- The upper surface of a drone's tailplane, ahead of the elevator.
- Datum: x from the aircraft's centre, y aft from the leading edge, z from the chord plane; mm.
- Shape: upper half of a symmetrical section, chord 184, thickness 18.8, constant along the span.
- Ends: the tail's corner pieces continue the surface from x = ±352.6. Their spigots reach 20 inward, under the skin.
- Below: ribs at x = 0 and ±165; a cross spar from y 126.3 to 129.3; a lower skin that meets this one at the leading edge, with a lapping strip behind the seam.
- Elevator: hinge axis at y 136, z 0; round nose of 5.7 radius.
- Load: about 60 N spread over the tailplane at 30 m/s. A tube inside carries most of the bending.
- Full sun and rain; smooth outside; low mass.
- 120 a year.

This is a shallow, open shell of constant section with no undercut, needed 120 times a year. Vacuum forming in ASA suits it: one inexpensive tool, a material that stands sunlight, and a paintable surface.

The sheet is 1.0 mm thick. It can be so thin because the ribs, cross spar and corner spigots support it, and the tube takes most of the bending.

The skin is 704.8 mm long, which leaves 0.2 mm to each corner piece. Its lower edge lies 0.09 mm above the chord plane, half the glue line to the lower skin.

The rear edge is trimmed at y = 132.3 mm. It covers the cross spar and overhangs it by 3 mm, closing most of the slot ahead of the elevator, but stops before the hinge so that the round nose can turn beneath it.

The part in CadQuery (millimetres):

```python
"""Upper stabiliser skin. Here y runs aft from the aircraft's nose: the leading edge, the brief's y = 0, lies at y = 1938."""

import math
import cadquery as cq

BOOM_X, BOOM_Z = 550, 324
SEAM = 0.09
SKIN = 1.0
JOINT_GAP = 0.2
ELEVATOR_CHORD = 48
ELEVATOR_R = 5.7
COVE = 0.65
FIN_LEAN, STAB_Z, CORNER_R, STAB_EDGES, TAIL_THICK = 29, 644, 34, (1938, 2122), 0.1
EDGE = 0.7                        # half the thickness of a trailing edge
FOIL_STATIONS = [(k / 14) ** 2 for k in range(15)]


def foil_height(u, high):
    """NACA four-digit thickness form at the chord fraction u."""
    return high * 10 * (0.2969 * math.sqrt(u) - 0.126 * u - 0.3516 * u ** 2 + 0.2843 * u ** 3 - 0.1036 * u ** 4) + EDGE * u


def foil_edge(lead, trail, high, inset=0):
    """Points (y, z) on the upper side of a section, from its leading edge aft, inset under the skin."""
    chord, end = trail - lead, 1
    for k in range(2, 20):
        end = min(end + math.copysign(0.5 ** k, foil_height(end, high) - inset - EDGE / 2), 1)
    points = [(lead + inset, 0)]
    for u in FOIL_STATIONS[1:]:
        y = lead + inset + (chord * end - inset) * u
        v = (y - lead) / chord
        slope = (foil_height(v + 1e-4, high) - foil_height(v - 1e-4, high)) / (2e-4 * chord)
        points.append((y, foil_height(v, high) - inset * math.hypot(1, slope)))
    points[1] = (points[1][0], max(points[1][1], 0.4 * points[2][1]))
    return points


CORNER = 90 - FIN_LEAN
FIN_HIGH = (STAB_Z - BOOM_Z - CORNER_R * (1 - math.cos(math.radians(CORNER)))) / math.cos(math.radians(FIN_LEAN))
CORNER_X = BOOM_X - FIN_HIGH * math.sin(math.radians(FIN_LEAN)) - CORNER_R * math.sin(math.radians(CORNER))
STAB = (*STAB_EDGES, (STAB_EDGES[1] - STAB_EDGES[0]) * TAIL_THICK / 2)


def stab(start, end, inset=0):
    """The upper half of the stabiliser, closed on the chord plane."""
    points = foil_edge(*STAB, inset)
    return (
        cq.Workplane("YZ", origin=(start, 0, 0))
        .spline(points, parameters=list(range(len(points))))
        .lineTo(points[-1][0], 0)
        .close()
        .extrude(end - start)
    )


def block(x0, x1, y0, y1, z0, z1):
    return cq.Workplane("XY", origin=(x0, y0, z0)).box(x1 - x0, y1 - y0, z1 - z0, centered=False)


ELEVATOR_Y = STAB_EDGES[1] - ELEVATOR_CHORD
STAB_SPAN, STAB_CUT = (JOINT_GAP - CORNER_X, CORNER_X - JOINT_GAP), ELEVATOR_Y - COVE * ELEVATOR_R

skin = (
    stab(*STAB_SPAN)
    .translate((0, 0, SEAM))
    .cut(stab(STAB_SPAN[0] - 2, STAB_SPAN[1] + 2, SKIN - SEAM))
    .cut(block(-400, 400, STAB_CUT, 2200, -20, 20))
)

result = skin
```
